- Covers the sensor end of a motor on the outside of a walking robot's hip, and lets warm air out.
- Datum: the motor housing's end face (z = 0) and the motor's axis.
- Housing: round, 86 mm across, with M3 threads on a 31 mm radius at 60, 120, 180, 240 and 300 degrees.
- Under the lid: a sensor board 35 × 16 mm, centred on the axis; its screw heads reach z = 5.9.
- Three 3.2 mm motor leads leave side by side at 0 degrees, through a 16 mm wide slot in the housing that starts 18 mm from the axis. The sensor board's 2 mm lead leaves on the same side, above the end face and over the motor leads.
- It carries no load except knocks and the odd hand. Indoors, dry.
- Four a year.

Nothing here is loaded, so PETG filament is enough, and the lid can be printed on its outer face. That way the hollow opens upward and needs no support.

The lid matches the housing at 86 mm and is 9 mm high. A recess 50 mm across leaves a 2.5 mm roof at z = 6.5, which clears the sensor's screw heads by 0.6 mm. The thick rim left round it takes five M3 screws, sunk 4 mm so that no head catches on passing cables. A 4 mm chamfer takes off the outer edge for the same reason.

At 0 degrees there is no screw. A 22 mm wide notch opens the rim from 24 mm outward, and the recess runs out to meet it, so the leads pass without being pinched. Eight vents between 11 and 19 mm from the axis let the air out above the board.

The model, in CadQuery:

```python
"""Slide motor lid. The round cover with eight vents.

The housing's end face, z = 0 in the brief, lies at z = 87 here.
"""

import math
import cadquery as cq

GAP = 0.5  # axial room between pieces that turn past each other
CLEAR = {2: 2.4, 2.2: 2.6, 2.9: 3.4, 3: 3.4, 4: 4.5, 5: 5.5}
CAP_HEAD = {2: 3.8, 3: 5.5, 4: 7, 5: 8.5}  # ISO 4762
MOTORS = {"roll": (92, 30, 36, 4), "hip": (58, 22, 25, 3), "ankle": (60, 20, 25, 3)}
MOTOR_WALL = 4
PLANET_W = 10
CARRIER_T = 6
SUN_FLANGE = (34, 4)
COVER_D = 86
SLIDE_CARRIER_Z = 36.5
END_RECESS = (14.5, 3.5)
SLIDE_CARRIER_TOP = SLIDE_CARRIER_Z + CARRIER_T + END_RECESS[1]
SLIDE_RING_TOP = SLIDE_CARRIER_TOP + PLANET_W + 2 * GAP
SLIDE_MOTOR_BASE = SLIDE_RING_TOP + SUN_FLANGE[1] + MOTORS["hip"][1]
LID_Z, LID_T, LID_CHAMFER, LID_SCREW_R, LID_NOTCH = SLIDE_MOTOR_BASE + MOTOR_WALL, 9, 4, 31, (24, 22)
VENTS, VENT_R = 8, (11, 19)


def polar(r, angles):
    return [(r * math.cos(math.radians(a)), r * math.sin(math.radians(a))) for a in angles]


LID_SCREWS = polar(LID_SCREW_R, range(60, 360, 60))

top = LID_Z + LID_T
base = cq.Workplane("XY", origin=(0, 0, LID_Z))

lid = base.circle(COVER_D / 2).extrude(LID_T).faces(">Z").edges().chamfer(LID_CHAMFER)
lid = lid.cut(base.circle(LID_SCREW_R - 6).extrude(LID_T - 2.5))

side_notch = (
    base.center(LID_NOTCH[0] + 20, 0)
    .box(40, LID_NOTCH[1], LID_T, centered=(True, True, False))
    .edges("|Z")
    .fillet(3)
)
channel = base.center(LID_SCREW_R / 2, 0).box(
    LID_SCREW_R, LID_NOTCH[1], LID_T - 2.5, centered=(True, True, False)
)
lid = lid.cut(side_notch).cut(channel)

vent_points = polar(VENT_R[0], (9, -9)) + polar(VENT_R[1], (-12, 12))
vent_sketch = cq.Sketch().polygon([*vent_points, vent_points[0]]).vertices().fillet(1)
vent = cq.Workplane("XY", origin=(0, 0, top - 2.5)).placeSketch(vent_sketch).extrude(2.5)
for k in range(VENTS):
    lid = lid.cut(vent.rotate((0, 0, 0), (0, 0, 1), 360 * k / VENTS))

# Clearance holes, counterbored from top down to the head
result = (
    lid.faces(">Z")
    .workplane(origin=(0, 0, top))
    .pushPoints(LID_SCREWS)
    .cboreHole(CLEAR[3], CAP_HEAD[3] + 0.7, 4)
)
```
